A solar inverter hangs on an outside wall for years in rain, dust and sun. This part closes its front to IP65. Datum: middle of the front face; x right, y up, depth toward the wall, in mm.

- Housing flange behind it: 495 x 427, front at depth 15, back at 18. A notch in its lower edge, about x 96.5, is 6 high, 94 wide at its top and 118 at its foot; the cover's skirt follows it. Eight 6.2 holes at (±230.8,±196.8), (±239,0), (0,205) and (-13,-205). No screw may show on the front.
- Foam seal 6 wide and 4 thick, centreline 457 x 389 with R17.5 corners. The housing's rim meets it at depth 7.2; squeeze it by about a third.
- Light guides 3.2 x 13 at x 96.5, y -52, -92 and -132.
- Smoked plate over the lowest guide: 1.5 thick, 89.5 high, 44.5 wide at its top (y -119), 81 at its foot.
- Seat of an earth tab's washer at (186,-80), depth 15.
- Inner parts reach forward to depth 8.
- Fingers take hold at mid-height on both sides.
- 20,000 a year.

The cover needs a seal groove, bosses, lamp slots and a deep skirt in one piece. At 20,000 a year a die pays for that, so I cast it in A380 and powder-coat it.

The screws come from behind into blind M5 bosses, so none pierces the weather face. The bosses stop on the flange at depth 15. With the groove's floor at 4.5, the foam is left 7.2 - 4.5 = 2.7 mm, a squeeze of a third however hard the screws are turned.

The skirt is 35 deep and ends 17 mm behind the flange, so rain drips off clear of the joint. On each side it steps back to 22 mm over a length of 112, for the fingers.

The face is 2.5 mm thick, stiffened by crossed ribs that stand 3 mm high and end at depth 5.5, short of the inner parts. A recess 2.5 deep sets the smoked plate 1 mm below the face. The earth tab gets its own tapped boss.

The model, in CadQuery:

```python
"""Cover. The origin is the middle of the front face, with Z toward the viewer, so a depth is a negative Z."""

from math import copysign, cos, radians, sin, tan
import cadquery as cq

WIDTH = 503
HEIGHT = 435
WALL = 2.5
DRAFT = 1.5
BOSS_DRAFT = 3
ROOT_R = 1
THREAD_PITCH = {3: 0.5, 4: 0.7, 5: 0.8}
COVER_THREAD = (5, 9.3)
CORNER_R, SKIRT_DEPTH, SKIRT_DRAFT = 26, 35, 1
BEVEL_W, BEVEL_ANGLE, BEVEL_BLEND_R, EDGE_ROUND = 16, 20, 25, 1
RELIEF_DEPTH, RELIEF_FLAT, RELIEF_L = 22, 112, 160  # finger reliefs in the side skirts
GROOVE_X, GROOVE_W, GROOVE_DEPTH = 96.5, 4, 0.8
LAMP_Y, LAMP_PITCH, WINDOW_W, WINDOW_H = -92, 40, 3.2, 13
INSERT_TOP, INSERT_H, INSERT_TOP_W, INSERT_FLARE, INSERT_R = -119, 89.5, 44.5, 11.5, 4.5
INSERT_T, INSERT_SUNK, INSERT_PLAY = 1.5, 1, 0.3
NOTCH_H, NOTCH_R, NOTCH_CHAMFER = 6, 5, 1.5
EASE_FROM, EASE_RUN, EASE_H = -120, 30, 4  # chamfer of the lower edge, left of the notch
SEAL_GROOVE_W = 7.6
SEAL_RIB_T = 2.2
SEAL_RIB_DEPTH = 9
COVER_RIBS_X, COVER_RIBS_Y, COVER_RIB_T, COVER_RIB_H = (-150, -50, 50, 150), (-105, 0, 105), 1.6, 3
COVER_BOSS_D = 11.5
COVER_EARTH = (186, -80)
TUB_W, TUB_H, TUB_R = 458, 390, 18  # outside, at the flange
FLANGE_FRONT = 15
COVER_SCREW_OUT = 10
LOWER_SCREW_X = -13  # off the middle, so that its key passes between the fittings under the housing
BEVEL_DEPTH = BEVEL_W * tan(radians(BEVEL_ANGLE))
RECESS_DEPTH = INSERT_SUNK + INSERT_T
SEAL_DEPTH = RECESS_DEPTH + 2
SEAL_LINE = (TUB_W - 1, TUB_H - 1, TUB_R - 0.5)
NOTCH_Y = NOTCH_H - HEIGHT / 2
LAMPS_Y = [LAMP_Y + k * LAMP_PITCH for k in (1, 0, -1)]
CORNER_SCREW_OUT = (TUB_R + COVER_SCREW_OUT) * cos(radians(45)) - TUB_R
COVER_SCREWS = [(i * (TUB_W / 2 + CORNER_SCREW_OUT), j * (TUB_H / 2 + CORNER_SCREW_OUT)) for i in (-1, 1) for j in (-1, 1)]
COVER_SCREWS += [(i * (TUB_W / 2 + COVER_SCREW_OUT), j * (TUB_H / 2 + COVER_SCREW_OUT)) for i, j in ((-1, 0), (1, 0), (0, 1))]
COVER_SCREWS += [(LOWER_SCREW_X, -TUB_H / 2 - COVER_SCREW_OUT)]
QUADRANTS = ((1, 1), (-1, 1), (-1, -1), (1, -1))


def drawn(path, *corners):
    """A closed polygon on a workplane through the corners (x, y); a third size rounds a corner."""
    points = [cq.Vector(corner[0], corner[1], 0) for corner in corners]
    for k, corner in enumerate(points):
        r = corners[k][2] if len(corners[k]) > 2 else 0
        back = (points[k - 1] - corner).normalized()
        onward = (points[(k + 1) % len(points)] - corner).normalized()
        half = back.getAngle(onward) / 2
        start, end = corner + back * (r / tan(half)), corner + onward * (r / tan(half))
        path = path.lineTo(start.x, start.y) if k else path.moveTo(start.x, start.y)
        if r:
            middle = corner + (back + onward).normalized() * (r / sin(half) - r)
            path = path.threePointArc((middle.x, middle.y), (end.x, end.y))
    return path.close()


def lofted(outlines, ruled=True):
    """A solid through the outlines."""
    return cq.Workplane(obj=cq.Solid.makeLoft(outlines, ruled))


def placed(body, spots):
    """The body at each of the spots."""
    return cq.Workplane().pushPoints(spots).eachpoint(lambda spot: body.val().moved(spot))


def rounded(w, h, r, z, grow=0):
    """A rounded rectangle at the height z, grown all round; r is one radius or a list of four."""
    radii = r if isinstance(r, list) else 4 * [r]
    corners = [(i * (w / 2 + grow), j * (h / 2 + grow), radius + grow) for (i, j), radius in zip(QUADRANTS, radii)]
    return drawn(cq.Workplane(origin=(0, 0, z)), *corners).val()


def drafted(w, h, r, z0, z1, slope=0, grow=0):
    """A rounded block from z0 to z1, narrowing by the slope on its way."""
    run = abs(z1 - z0) * tan(radians(slope))
    return lofted([rounded(w, h, r, z0, grow), rounded(w, h, r, z1, grow - run)])


def band(w, h, r, width, z0, z1, slope=0):
    """A closed rib, groove or gasket along a rounded rectangle."""
    return drafted(w, h, r, z0, z1, slope, width / 2).cut(drafted(w, h, r, z0, z1, -slope, -width / 2))


def turned(*profile):
    """A body of revolution about Z through the corners (radius, z); a third size rounds a corner."""
    return drawn(cq.Workplane("XZ"), *profile).revolve(360, (0, 0, 0), (0, 1, 0))


def blunt(body, z, r):
    """The body with its edges at the height z rounded."""
    return body.edges().filter(lambda e: abs(e.Center().z - z) < 0.01).fillet(r)


def boss(d, z0, z1, slope=BOSS_DRAFT, r=ROOT_R):
    """A round boss that stands on a wall at z0, with a radius at its foot."""
    rim, sunk = d / 2 + r + 0.1, z0 - copysign(0.3, z1 - z0)
    return turned((0, sunk), (rim, sunk), (rim, z0), (d / 2, z0, r), (d / 2 - abs(z1 - z0) * tan(radians(slope)), z1), (0, z1))


def blind_hole(d, depth, drill_d, drilled):
    """A tapped or reamed hole down from z = 0, with the drill's run-out and point."""
    core = drill_d / 2
    return turned((0, 0), (d / 2, 0), (d / 2, -depth), (core, -depth), (core, -drilled), (0, -drilled - core / tan(radians(59))))


def tapped(d, depth):
    return blind_hole(d, depth, d - THREAD_PITCH[d], depth + 2 * THREAD_PITCH[d])


def cover_outline(depth, side_in=0, top_in=0):
    """The cover's outline at a depth. The side bevels run out round the corners, which makes these elliptic."""
    lean = (SKIRT_DEPTH - depth) * tan(radians(SKIRT_DRAFT))
    x, y = WIDTH / 2 - CORNER_R, HEIGHT / 2 - CORNER_R
    rx, ry = CORNER_R - lean - side_in, CORNER_R - lean - top_in
    corners = []
    for k, (i, j) in enumerate(QUADRANTS):
        quarter = cq.Edge.makeCircle(1, angle1=90 * k, angle2=90 * (k + 1))
        stretch = cq.Matrix([[rx, 0, 0, i * x], [0, ry, 0, j * y], [0, 0, 1, -depth]])
        corners.append(quarter.transformGeometry(stretch))
    edges = []
    for a, b in zip(corners, corners[1:] + corners[:1]):
        edges += [a, cq.Edge.makeLine(a.endPoint(), b.startPoint())]
    return cq.Wire.assembleEdges(edges)


def insert_half_width(y):
    return INSERT_TOP_W / 2 + (INSERT_TOP - y) * tan(radians(INSERT_FLARE))


def insert_outline(depth, grow=0, bottom=INSERT_TOP - INSERT_H):
    """The insert's trapezoid about the groove's line."""
    top, bottom = INSERT_TOP + grow, bottom - grow
    upper, lower = insert_half_width(top) + grow, insert_half_width(bottom) + grow
    r = INSERT_R + grow
    corners = [(-lower, bottom, 0.5), (lower, bottom, 0.5), (upper, top, r), (-upper, top, r)]
    return drawn(cq.Workplane(origin=(GROOVE_X, 0, -depth)), *corners).val()


def notch_outline(depth, grow=0):
    """The notch in the lower edge, which carries on the insert's flanks."""
    grow += (SKIRT_DEPTH - depth) * tan(radians(SKIRT_DRAFT))
    top, edge = NOTCH_Y + grow, grow - HEIGHT / 2 - 0.3
    upper, lower = insert_half_width(NOTCH_Y) + grow + 0.5, insert_half_width(-HEIGHT / 2) + grow + 0.5
    right = [(lower + 12, edge - 12, 0), (lower + 12, edge, 0), (lower, edge, NOTCH_R), (upper, top, 1)]
    left = [(-x, y, r) for x, y, r in reversed(right)]
    return drawn(cq.Workplane(origin=(GROOVE_X, 0, -depth)), *right, *left).val()


def eased_edge(grow=0):
    """What the chamfer takes off the lower edge: it runs in gently at the left and ends in the notch."""
    edge = SKIRT_DEPTH * tan(radians(SKIRT_DRAFT)) - HEIGHT / 2 + grow
    top, full = edge + EASE_H, EASE_FROM + EASE_RUN
    reach = 14 * cos(radians(45))
    section = (
        cq.Workplane(origin=(0, reach, reach))
        .moveTo(EASE_FROM, edge)
        .spline([(full, top)], tangents=[(1, 0), (1, 0)], includeCurrent=True)
        .lineTo(GROOVE_X, top)
        .lineTo(GROOVE_X, edge - 6)
        .lineTo(EASE_FROM, edge - 6)
        .close()
    )
    return cq.Workplane(obj=cq.Solid.extrudeLinear(section.val(), [], cq.Vector(0, -2 * reach, -2 * reach)))


def frame_outline(depth, grow=0):
    """The outside of the seal's channel at a depth, with a lug for each screw boss"""
    lug_r = COVER_BOSS_D / 2 + ROOT_R + grow
    spots = [cq.Vector(x, y, -depth) for x, y in COVER_SCREWS]
    plate = cq.Face.makeFromWires(rounded(*SEAL_LINE, -depth, SEAL_GROOVE_W / 2 + SEAL_RIB_T + grow))
    lugs = [cq.Face.makeFromWires(cq.Wire.makeCircle(lug_r, spot, cq.Vector(0, 0, 1))) for spot in spots]
    plate = plate.fuse(*lugs).clean().Faces()[0]
    feet = [v for v in plate.Vertices() if any(abs((v.Center() - spot).Length - lug_r) < 0.01 for spot in spots)]
    return plate.fillet2D(2 * ROOT_R - grow, feet).outerWire()


def seal_frame():
    """The outside of the seal's channel, with a lug for each screw boss and a radius at its foot"""
    run = (SEAL_RIB_DEPTH - WALL) * tan(radians(BOSS_DRAFT))
    frame = drafted(*SEAL_LINE, -WALL, 0, grow=2 * COVER_BOSS_D)
    frame = frame.union(lofted([frame_outline(WALL), frame_outline(SEAL_RIB_DEPTH, -run)]))
    foot = frame.faces("|Z").faces(">Z[1]").val().innerWires()[0]
    return frame.newObject(foot.Edges()).fillet(ROOT_R)


def insert_seat():
    """The wall behind the insert's recess"""
    return lofted([insert_outline(depth, grow, -HEIGHT / 2) for depth, grow in ((2, 3 * WALL), (SEAL_DEPTH, WALL))])


def cover_fields():
    """The hollow inside the seal's channel: pockets between the ribs and beside the insert's seat"""
    inset, ribs = -SEAL_GROOVE_W / 2 - SEAL_RIB_T, WALL + COVER_RIB_H
    x_end, y_end, corner_r = SEAL_LINE[0] / 2 + inset - ROOT_R, SEAL_LINE[1] / 2 + inset - ROOT_R, SEAL_LINE[2] + inset - ROOT_R
    xs = (-x_end - COVER_RIB_T / 2, *COVER_RIBS_X, x_end + COVER_RIB_T / 2)
    ys = (-y_end - COVER_RIB_T / 2, *COVER_RIBS_Y, y_end + COVER_RIB_T / 2)
    pockets = cq.Workplane()
    for x0, x1 in zip(xs, xs[1:]):
        for y0, y1 in zip(ys, ys[1:]):
            x, y, w, h = (x0 + x1) / 2, (y0 + y1) / 2, x1 - x0 - COVER_RIB_T, y1 - y0 - COVER_RIB_T
            radii = [
                corner_r if i * x + w / 2 > x_end - 0.01 and j * y + h / 2 > y_end - 0.01 else 2 * ROOT_R
                for i, j in QUADRANTS
            ]
            pocket = blunt(drafted(w, h, radii, -ribs, -WALL, 2 * BOSS_DRAFT), -WALL, ROOT_R)
            pockets = pockets.add(pocket.translate((x, y, 0)))
    fields = blunt(drafted(*SEAL_LINE, -ribs, -SEAL_RIB_DEPTH - 1, -BOSS_DRAFT, inset + 0.2), -ribs, ROOT_R)
    return fields.union(pockets).cut(insert_seat())


def cover_room():
    """The hollow between the skirt and the seal's channel, and behind them"""
    skirt = WALL + 0.2
    cove = [(BEVEL_DEPTH + 3 - 1.5 * cos(a), 1.5 * (1 - sin(a))) for a in map(radians, (BEVEL_ANGLE, 42, 64, 86))]
    cove = [cover_outline(depth, skirt + inset, skirt + inset / 8) for depth, inset in cove]
    room = blunt(lofted([cover_outline(WALL, BEVEL_W + 0.5, WALL + 0.5), cove[0]]), -WALL, ROOT_R)
    return (
        room.union(lofted(cove, ruled=False))
        .union(lofted([cove[-1], cover_outline(SKIRT_DEPTH + 1, WALL - 0.3, WALL - 0.3)]))
        .cut(lofted([notch_outline(0, WALL + 0.2), notch_outline(SKIRT_DEPTH + 2, WALL - 0.4)]))
        .cut(eased_edge(WALL / cos(radians(45))))
        .cut(seal_frame())
        .cut(insert_seat())
    )


def finger_reliefs():
    """What the two reliefs take off the skirt's rear edge."""
    return (
        cq.Workplane("YZ")
        .moveTo(-RELIEF_FLAT / 2, -RELIEF_DEPTH)
        .lineTo(RELIEF_FLAT / 2, -RELIEF_DEPTH)
        .spline([(RELIEF_L / 2, -SKIRT_DEPTH - 0.2)], tangents=[(1, 0), (1, -0.1)], includeCurrent=True)
        .lineTo(-RELIEF_L / 2, -SKIRT_DEPTH - 0.2)
        .spline([(-RELIEF_FLAT / 2, -RELIEF_DEPTH)], tangents=[(1, 0.1), (1, 0)], includeCurrent=True)
        .close()
        .extrude(WIDTH, both=True)
    )


def cover_casting():
    """The cover as it leaves the die, but for the cored holes in its bosses."""
    blend_from = BEVEL_W + BEVEL_BLEND_R * tan(radians(BEVEL_ANGLE / 2))
    blend = [(radians(BEVEL_ANGLE * k / 3), EDGE_ROUND * (1 - k / 3)) for k in range(4)]
    blend = [cover_outline(BEVEL_BLEND_R * (1 - cos(a)), blend_from - BEVEL_BLEND_R * sin(a), top_in) for a, top_in in blend]
    # Face, side bevels and skirt
    cover = (
        lofted(blend, ruled=False)
        .union(lofted([blend[-1], cover_outline(BEVEL_DEPTH), cover_outline(SKIRT_DEPTH)]))
        .cut(lofted([notch_outline(depth) for depth in (-1, SKIRT_DEPTH + 1)]))
        .cut(eased_edge())
        .cut(finger_reliefs())
    )
    # Recess and seat of the insert, with a chamfered lip over the notch
    lip = (
        cq.Workplane("YZ", origin=(GROOVE_X, NOTCH_Y + 0.5, -INSERT_SUNK))
        .polyline([(NOTCH_CHAMFER + 1, 1), (-1, 1), (-1, -NOTCH_CHAMFER - 1)])
        .close()
        .extrude(insert_half_width(NOTCH_Y), both=True)
    )
    cover = (
        cover.cut(lofted([insert_outline(depth, grow, NOTCH_Y) for depth, grow in ((-0.5, 1.1), (INSERT_SUNK, 0.6))]))
        .cut(lofted([insert_outline(depth, grow) for depth, grow in ((0, INSERT_PLAY + 0.2), (RECESS_DEPTH, INSERT_PLAY))]))
        .cut(lip)
    )
    # Groove and lamp windows
    upper = GROOVE_W / 2 + 0.1
    lower = upper - 2 * GROOVE_DEPTH / tan(radians(80))
    groove = (
        cq.Workplane("XZ", origin=(GROOVE_X, INSERT_TOP, 0))
        .polyline([(-upper, GROOVE_DEPTH), (upper, GROOVE_DEPTH), (lower, -GROOVE_DEPTH), (-lower, -GROOVE_DEPTH)])
        .close()
        .extrude(-HEIGHT)
    )
    window = drafted(WINDOW_W, WINDOW_H, 0.6, 0, -SEAL_DEPTH - 0.5, -BOSS_DRAFT, 0.05)
    cover = cover.cut(groove).cut(placed(window, [(GROOVE_X, y) for y in LAMPS_Y]))
    # Hollow, seal groove, screw bosses and ribs
    seal_groove = band(*SEAL_LINE, SEAL_GROOVE_W, -SEAL_DEPTH, -SEAL_RIB_DEPTH - 1, -BOSS_DRAFT)
    return (
        cover.cut(cover_room())
        .union(placed(boss(COVER_BOSS_D - 1, -SEAL_RIB_DEPTH, -FLANGE_FRONT, DRAFT), COVER_SCREWS))
        .cut(blunt(seal_groove, -SEAL_DEPTH, 0.8))
        .cut(cover_fields())
        .union(placed(boss(COVER_BOSS_D, -WALL, -FLANGE_FRONT), [COVER_EARTH]))
    )


thread = tapped(*COVER_THREAD).rotate((0, 0, 0), (1, 0, 0), 180).translate((0, 0, -FLANGE_FRONT))

result = cover_casting().cut(placed(thread, [*COVER_SCREWS, COVER_EARTH]))
```
